These ribs give a drone's centre wing its section and tie its skins to two spars. Eighteen are needed a year.

Positions are (forward of the trailing edge, above the flat underside), in mm:

- Wing: 300 chord, highest at 35.4 near 216.
- Skins: 0.5 thick. The lower one ends at 294 and the upper one at 276. Ahead of these a nose sheet wraps round, its inner face level with the skins' outer faces.
- Spars: round tubes, 22 diameter at (212, 17.7) and 12 diameter at (80, 9.7).
- A trailing strip's front face stands at 14.
- Cables cross between 122 and 188 forward, 12 to 20 up.
- Ribs stand up to 137 apart; each takes about 17 N of lift at 3 g.

Each rib must locate two tubes and support thin skins, yet let the harness through. The 17 N load is small, so weight and accurate outline decide: 3 mm plywood, laser-cut.

The edge lies 0.55 mm inside the wing's surface, for skin and glue. At the nose it steps out by that amount, because the nose sheet lies one skin further out. The tail stops at the trailing strip.

The spar holes are 22.2 and 12.2 mm, leaving 0.1 mm of glue all round. Some 3 mm of wood remains above and below the rear spar, and 6 mm at the main spar.

Between the spars a window runs from 105 to 195 mm forward, which passes every cable. Its top follows the wing's curve and leaves about 5 mm of rim. A 38 × 17 mm slot lightens the nose.

The model, in CadQuery:

```python
"""Centre rib."""

import math
import cadquery as cq

BOND = 0.1  # glue line
SKIN = 0.5
PLY = 3
CHORD = 300
LOWER_NOSE = [(200, 10), 1, (7, 80), 1]  # straight lengths and (radius, angle) bends
UPPER_CURVE = [1, (7, 54), 1, (60, 22), 1, (240, 14), 1, (585, 13)]
LOWER_SKIN_END, UPPER_SKIN_START = 3, 4  # steps of the section: the skins take only its gentle bends, and the nose strip the rest
TRAILING_STRIP = (5, 14)
MAIN, REAR = (212, 17.7, 22), (80, 9.7, 12)  # y, z, d
WINDOW_FLOOR = 5
RIB_WINDOW = [(105, WINDOW_FLOOR), (195, WINDOW_FLOOR), (195, 29), (150, 26), (105, 19)]


def rounded_polygon(corners, radius):
    return cq.Sketch().polygon([*corners, corners[0]]).vertices().fillet(radius)


def polar(length, angle):
    return cq.Vector(length * math.cos(math.radians(angle)), length * math.sin(math.radians(angle)), 0)


def walk(start, heading, steps):
    """The places and headings along a skin's outer face; steps are straight lengths and (radius, angle) bends to the left."""
    nodes = [(cq.Vector(*start), heading)]
    for step in steps:
        at, heading = nodes[-1]
        radius, angle = step if isinstance(step, tuple) else (0, 0)
        length = 2 * radius * math.sin(math.radians(angle / 2)) if angle else step
        nodes.append((at + polar(length, heading + angle / 2), heading + angle))
    return nodes


def lower_path(tail=0):
    return ((tail, 0), 0, [CHORD - tail - walk((0, 0), 0, LOWER_NOSE)[-1][0].x, *LOWER_NOSE])


def upper_path(tail=0):
    nose = walk(*lower_path())[-1][0].toTuple()
    at, heading = walk(nose, 90, UPPER_CURVE)[-1]
    return (nose, 90, [*UPPER_CURVE, (tail - at.x) / math.cos(math.radians(heading))])


def airfoil(inset, y):
    """The wing's section, `inset` inside its surface, between the stations y."""
    tail = 8 if inset > 0 else -1
    start, heading, steps = lower_path(tail)
    steps = steps + upper_path(tail)[2]
    points = [at + polar(inset, angle + 90) for at, angle in walk(start, heading, steps)]
    section = cq.Workplane("XY").moveTo(points[0].x, points[0].y)
    for step, point in zip(steps, points[1:]):
        if isinstance(step, tuple):
            section = section.tangentArcPoint((point.x, point.y), relative=False)
        else:
            section = section.lineTo(point.x, point.y)
    stations = (
        cq.Workplane("XY")
        .box(y[1] - y[0], 100, PLY, centered=(True, True, False))
        .translate((sum(y) / 2, 0, 0))
    )
    return section.close().extrude(PLY).intersect(stations)


RIB_INSET = SKIN + BOND / 2
tail = TRAILING_STRIP[1]

low = walk(*lower_path())[LOWER_SKIN_END][0]
high = walk(*upper_path())[UPPER_SKIN_START][0]
across = high - low
ahead = (
    cq.Workplane(cq.Plane(origin=low.toTuple(), xDir=(across.y, -across.x, 0), normal=(0, 0, 1)))
    .center(0.5, 0)
    .box(CHORD, CHORD, PLY, centered=(False, True, False))
)
nose = airfoil(0, (high.x - 10, CHORD + 1)).intersect(ahead)

part = airfoil(RIB_INSET, (tail, CHORD)).union(nose)
for y, z, d in (MAIN, REAR):
    part = part.cut(cq.Workplane("XY").moveTo(y, z).circle(d / 2 + BOND).extrude(PLY))
part = part.cut(cq.Workplane("XY").placeSketch(rounded_polygon(RIB_WINDOW, 4)).extrude(PLY))
part = part.cut(cq.Workplane("XY").center(250, 16).slot2D(38, 17).extrude(PLY))

result = part
```
